- Winds the line of a drone's water sampling winch: 25 m of braid, 0.8 mm thick, laid at random.
- Datum: the shoulder on the gear motor's shaft where its flat begins. The shaft is 8 mm across, 7 mm over the flat, and the flat is 13 mm long.
- The line leaves through a window centred 10.5 mm from the datum.
- A bearing, 10 mm bore and 4 mm wide, supports the far end from 25.2 to 29.2 mm.
- A fixed guard surrounds this part with a bore of 49.3 to 49.7 mm. Slack turns must not slip between the two.
- The line pulls with 24.5 N. The motor gives at most 0.75 N m, and 0.55 steadily.
- Wet line, outdoors; 2,000 a year.

Torque limits the wound diameter to 44 mm, since 24.5 N x 22 mm = 0.54 N m. A core of 14 mm still leaves a wall of 2.9 mm round the 8 mm shaft. Between the flanges, a width of 14 mm at the core holds the 25 m when about 60% full, which suits line laid at random.

The flanges are 48.7 mm across. They stand 2.3 mm above the line and clear the guard by 0.3 to 0.5 mm, less than the line's thickness, so a turn can hardly slip past. They thin from 3 mm at the core to 2 mm at the rim, which lets the mould's two side slides draw out.

Glass-filled nylon doesn't rust, though in the wet it swells a little and loses a third to a half of its strength and stiffness. Some 90 MPa remain, and the motor's 0.75 N m presses on the edge of the bore's flat with about 3 x 750 / (13 x 2.65²) = 25 MPa. The flatted bore drives the drum without a screw or key, and its end rests on the shaft's shoulder. A 10 mm journal runs in the bearing; it is hollow, so that its wall stays near the others' thickness. A 1.5 mm hole in one flange, close to the core, takes the line's knotted end.

The model, in CadQuery:

```python
"""Drum."""

import math
import cadquery as cq

SHEET_T = 2
CHEEK_X = 14
HANGER_X = 15.5
DRUM_X = 0
DRUM_CORE = 14
DRUM_FLANGE = 48.7
DRUM_HALF = 10
DRUM_CHEEK = 3
DRUM_RIM = 2
GEAR_SHAFT_D = 8
GEAR_SHAFT_FLAT = 7
GEAR_SHAFT_L = 18.5
GEAR_FLAT_L = 13
JOURNAL_D = 10
DRUM_BEARING_W = 4
LINE_HOLE = 1.5

JOURNAL_START, JOURNAL_END = HANGER_X - DRUM_X - 0.8, HANGER_X - DRUM_X + DRUM_BEARING_W
DRUM_NOSE = GEAR_SHAFT_L - GEAR_FLAT_L - CHEEK_X - SHEET_T - DRUM_X  # on the shoulder of the shaft's flat
ANCHOR_R = DRUM_CORE / 2 + 1.5


def make_drum():
    """Its bore has the flat of the gear motor's shaft; the line is knotted through one flange.
    z = 0 lies midway between the flanges, 10.5 mm from the shaft's shoulder, and z points to the bearing"""
    flange, core, root, rim = DRUM_FLANGE / 2, DRUM_CORE / 2, DRUM_HALF - DRUM_CHEEK, DRUM_HALF - DRUM_RIM
    drum = (
        cq.Workplane("XZ")
        .polyline([
            (0, DRUM_NOSE), (core - 1, DRUM_NOSE), (core - 0.9, -DRUM_HALF), (flange, -DRUM_HALF),
            (flange, -rim), (core, -root), (core, root), (flange, rim),
            (flange, DRUM_HALF), (5.75, DRUM_HALF), (5.7, JOURNAL_START),
            (JOURNAL_D / 2, JOURNAL_START), (JOURNAL_D / 2, JOURNAL_END - 0.5),
            (JOURNAL_D / 2 - 0.5, JOURNAL_END), (3.2, JOURNAL_END), (3, 5), (0, 5),
        ])
        .close()
        .revolve(360, (0, 0), (0, 1))
    )

    bore_r = GEAR_SHAFT_D / 2 + 0.13
    flat_x = GEAR_SHAFT_FLAT + 0.13 - GEAR_SHAFT_D / 2
    flat_y = math.sqrt(bore_r**2 - flat_x**2)
    bore = (
        cq.Workplane("XY", origin=(0, 0, DRUM_NOSE))
        .moveTo(flat_x, flat_y)
        .threePointArc((-bore_r, 0), (flat_x, -flat_y))
        .close()
        .extrude(GEAR_FLAT_L + 0.3, taper=0.55)
    )

    line_hole = (
        cq.Workplane("XY", origin=(ANCHOR_R, 0, DRUM_HALF))
        .circle(LINE_HOLE / 2)
        .extrude(-DRUM_CHEEK)
    )
    return drum.cut(bore).cut(line_hole)


result = make_drum()
```
